The forearm of a light picking robot hangs on its elbow servo by one part. All positions are from the middle of the elbow axis, with the forearm pointing to -x and z up.

- Servo discs face outwards 24 mm to each side, each with eight M2.5 threads on a 22 mm circle and a 6 mm recess. Allow 0.5 mm a side for shims.
- A pivot with a 2 mm flange goes outside on each side; its 6 mm pilot passes through into the recess.
- The servo's front corners lie 20 mm from the axis. It stays still while the part turns 72 degrees each way.
- A cable with a plug 10.3 mm across its corners passes between servo and part into the forearm, through a bush 14 mm across.
- Forearm: 25 mm square aluminium tube, joined for good.
- Two balance springs pull up to 54 N each, on M4 pins at x = -21, z = 16, outside. The pins are also the end stops: at 72 degrees they meet fixed legs, 9 mm outside the part.
- Torque: 10.6 N m. 50 a year.

Two ears and a base that takes the tube make a U. It is 3 mm aluminium 5052, which can be welded to the tube; laser cut, bent, and coated after welding.

The inside is 49 mm wide, for the discs and 0.5 mm of shim a side. The base's inner face lies 40 mm from the axis, so 20 mm stay free ahead of the servo's corners. The 10.3 mm plug passes there, then through a 14 mm hole with its bush in the base's middle.

The base is 35 mm high. Even if one ear took all the torque, its root would see 10,600 / 612 mm³ = 17 MPa. The ears end in a round of 15.5 mm radius, which leaves 3 mm of metal outside the screw holes.

A lobe of 8 mm radius on each ear carries a spring's pin, with a 5.4 mm hole for an M4 clinch nut. If one pin takes the full torque at an end stop, it is pressed with 10,600 / 26.4 = 402 N, 9 mm outside the ear. Some 21 mm of the ear's width bends under it, at 402 × 9 / 31.5 mm³ = 115 MPa; 5052-H32 yields at about 190 MPa, but at only some 90 MPa where the weld's heat has softened it. That must be reckoned with for 25 mm along the sheet, and the metal beside the pins lies some 20 mm from the weld. So one pin alone could bend its ear: the sheet must be changed to 5083-H111 of the same thickness, which still yields at about 125 MPa beside a weld. Bending and welding shift the ears, so the 6 mm centre holes are laser cut at 5 mm, then drilled and reamed in line through both ears after welding, and plugged while the part is coated. So the pilots set the fork true to the axis.

CAD program (CadQuery, mm):

```python
"""Elbow fork."""

import math
import cadquery as cq

PLATE = 3
BEND_RADIUS = {PLATE: 4}
CLEAR = {2: 2.4, 2.5: 2.9, 3: 3.4, 4: 4.5, 5: 5.5, 6: 6.6}  # ISO 273 medium
CLINCH = {4: (5.4, 7.9, 2), 5: (6.4, 8.7, 2), 6: (8.7, 11, 4)}  # self-clinching nuts: hole, body, height
LARGE = dict(face=22, circle=11, screws=8)
HORN_T = 2
LARGE_HORN = LARGE["face"] + HORN_T
HORN_RECESS = 6
SHIM = 0.5  # a bent fork goes on with this much room a side; shims of 0.2 to 0.8 are picked to fill it
LARGE_FORK = LARGE_HORN + SHIM
EAR_R = 15.5
BUSH_HOLE = 14
FORK_BASE, FORK_PIN, FORK_LOBE_R = 43, (-21, 16), 8


def tangent(point, radius, side):
    """Where a line from the point touches a circle about the origin."""
    angle = math.atan2(point[1], point[0]) + side * math.acos(radius / math.hypot(*point))
    return radius * math.cos(angle), radius * math.sin(angle)


def ear(origin, a, b, radius, tip, thick):
    """A lug from the edge a-b, which runs anticlockwise about the origin, to a round end there, over the tip."""
    return (
        cq.Workplane("XZ", origin=origin)
        .moveTo(*a)
        .lineTo(*b)
        .lineTo(*tangent(b, radius, 1))
        .threePointArc(tip, tangent(a, radius, -1))
        .close()
        .extrude(thick)
    )


def half_fork(base, half, height, radius, thick):
    """The left half of a U whose outer base lies at x = base, with a round ear on the y axis, half from the middle."""
    inside = BEND_RADIUS[thick]
    outside = inside + thick
    under, root = base + thick, base + outside
    flat = half - inside  # where the bend begins
    s = math.sqrt(0.5)
    bend = (
        cq.Workplane("XY")
        .moveTo(base, 0)
        .lineTo(base, -flat)
        .threePointArc((root - outside * s, -flat - outside * s), (root, -half - thick))
        .lineTo(root, -half)
        .threePointArc((root - inside * s, -flat - inside * s), (under, -flat))
        .lineTo(under, 0)
        .close()
        .extrude(height / 2, both=True)
    )
    return bend.union(
        ear((0, -half, 0), (root, height / 2), (root, -height / 2), radius, (radius, 0), thick)
    )


x, z = FORK_PIN
elbow = half_fork(-FORK_BASE, LARGE_FORK, 2 * EAR_R + 4, EAR_R, PLATE)

# a lobe for each spring's bobbin
elbow = elbow.union(
    ear((x, -LARGE_FORK, z), (-1.5 * FORK_LOBE_R, -5), (-x, -5), FORK_LOBE_R, (0, FORK_LOBE_R), PLATE)
)
elbow = elbow.mirror("XZ", union=True)

# The holes for the pilots, in line through both ears
elbow = elbow.cut(
    cq.Workplane("XZ").circle(HORN_RECESS / 2).extrude(2 * LARGE_FORK, both=True)
)
# horn screws
elbow = elbow.cut(
    cq.Workplane("XZ")
    .polarArray(LARGE["circle"], 0, 360, LARGE["screws"])
    .circle(CLEAR[2.5] / 2)
    .extrude(2 * LARGE_FORK, both=True)
)
# bobbins
elbow = elbow.cut(
    cq.Workplane("XZ")
    .center(x, z)
    .circle(CLINCH[4][0] / 2)
    .extrude(2 * LARGE_FORK, both=True)
)
# bush in the base
elbow = elbow.cut(
    cq.Workplane("YZ", origin=(-FORK_BASE, 0, 0)).circle(BUSH_HOLE / 2).extrude(PLATE)
)

result = elbow
```
